- Joins a treatment chair's seat frame to the moving tube of its lifting column.
- Datum: the column's axis.
- Below: a 110 x 70 mm box tube, welded on centrally, the long side fore and aft.
- Above: the seat frame's 8 mm plate, held by four M10 x 20 screws with 2 mm washers, at 80 mm fore and aft and 30 mm to each side.
- The lift actuator's rod, 26 mm across, comes up 22 mm behind the axis. It is pinned to a lug, 60 mm long fore and aft and 8 mm thick, that stands on this part over the rod.
- Around it: a sleeve, 185 x 135 mm inside with its corners cut off by 22.6 mm, held by an M4 screw in the middle of each long side.
- Worst load: 1,500 N down with a moment of 1,200 Nm, fore and aft.
- 1,200 a year, indoors.

The moment pulls on one pair of screws: 1,200 / 0.16 = 7,500 N. They sit 25 mm outside the tube's face, so the plate bends there. I count only the 70 mm of its width that the tube's face backs, not the full 134 mm. At 10 mm thick that is 161 MPa. Plain S235 yields at 235 MPa, so it holds with a factor of about 1.5. The thickness also gives the M10 threads their full 10 mm of engagement, so I need no nuts inside the column.

The outline is the sleeve's inside less 0.5 mm all round, 184 x 134 mm with cut corners, so the plate locates the sleeve. Each M4 hole is blind, tapped into the middle of the edge.

The rod passes through a 30 mm hole, 2 mm clear all round. The lug bridges it and keeps 15 mm of footing at each end for its weld. The blank is laser cut. I drill and tap it after welding, because the tube's weld would pull finished threads out of place.

The part in CadQuery (millimetres):

```python
"""Top plate."""

import math
import cadquery as cq

SIDES = (-1, 1)
HEAVY = 10
TAP_DRILL, CHIP_ROOM = {4: 3.3}, 4
SLEEVE, SLEEVE_CHAMFER, SLEEVE_WALL, SLEEVE_STEP, SLEEVE_PLAY = (200, 150), 27, 2.5, 5, 0.5
COLUMN_BOLTS = [(sx * 80, sy * 30) for sx in SIDES for sy in SIDES]
LIFT_X = -22
FORK = 26


def octagon(inset, thickness, corner=2):
    """A plate of the column's section, with its chamfered corners."""
    x, y, c = SLEEVE[0] / 2 - inset, SLEEVE[1] / 2 - inset, SLEEVE_CHAMFER - inset * (2 - math.sqrt(2))
    return (
        cq.Workplane("XY")
        .box(2 * x, 2 * y, thickness)
        .edges("|Z").chamfer(c)
        .edges("|Z").fillet(corner)
    )


part = octagon(SLEEVE_STEP + SLEEVE_WALL + SLEEVE_PLAY, HEAVY)
part = part.faces(">Z").workplane(origin=(0, 0, 0)).moveTo(LIFT_X, 0).hole(FORK + 4)
part = part.faces(">Z").workplane(origin=(0, 0, 0)).pushPoints(COLUMN_BOLTS).hole(10)

for side in (">Y", "<Y"):
    part = (
        part.faces(side)
        .workplane(origin=(0, 0, 0))
        .cboreHole(TAP_DRILL[4], 4, 9, depth=9 + CHIP_ROOM)
    )

result = part
```
